A soft copper water tube, 10 mm outside, leaves the coil round a stainless pipe of 60.3 mm as a level tangent, its axis 35.25 mm from the pipe's, and ends in a brass hose socket 18 mm across and 20 mm long that starts 22 mm past the point of tangency. Whenever someone tightens a hose in that socket, the twist and sideways push would bend the tube, so this part has to carry them into the pipe; it works in the open air beside warm water, and is needed 300 times a year.

The forces need a short, stiff path from socket to pipe, and a flat plate filling the corner between them gives it. I laser cut it from 6 mm 304, which welds to the pipe and also takes silver braze. It needs no bend.

The outline follows its three neighbours with 0.1 mm of gap. One edge is an arc of 30.25 mm radius that gives about 30 mm of weld along the pipe. The opposite edge is stepped: 6 mm of it lies along the tube, then it steps back 4 mm round the socket's end and runs 12 mm along the socket's side. The step also locates the plate lengthwise for brazing. The whole piece fits in about 18 x 30 mm and leaves the outer 8 mm of the socket free.

CAD program (CadQuery, mm):

```python
"""Outlet stay."""

import cadquery as cq

GAP = 0.1  # a side, where pieces are welded or brazed
RISER_D = 60.3
PIPE_D = 10
SOCKET_D = 18
OUTLET_X = 22
STAY_T, STAY_LAP = 6, 12  # plates that take a spanner's and a hose's force off the tube ends
RISER_COIL_R = (RISER_D + PIPE_D) / 2 + GAP


def stay_edge(off, start, reach):
    """Edge that lies along a tube and its socket; the tube runs along x, off to the right of the origin."""
    tube_y, socket_y = [d / 2 + GAP - off for d in (PIPE_D, SOCKET_D)]
    return [(start, tube_y), (reach - GAP, tube_y), (reach - GAP, socket_y), (reach + STAY_LAP, socket_y)]


def stay(outline, wall_r):
    wall = cq.Workplane("XY").circle(wall_r + GAP).extrude(STAY_T)
    return cq.Workplane("XY").polyline(outline).close().extrude(STAY_T).cut(wall)


edge = stay_edge(RISER_COIL_R, OUTLET_X - STAY_T, OUTLET_X)

result = stay([*edge, (edge[-1][0], 0), (edge[0][0], 0)], RISER_D / 2)
```
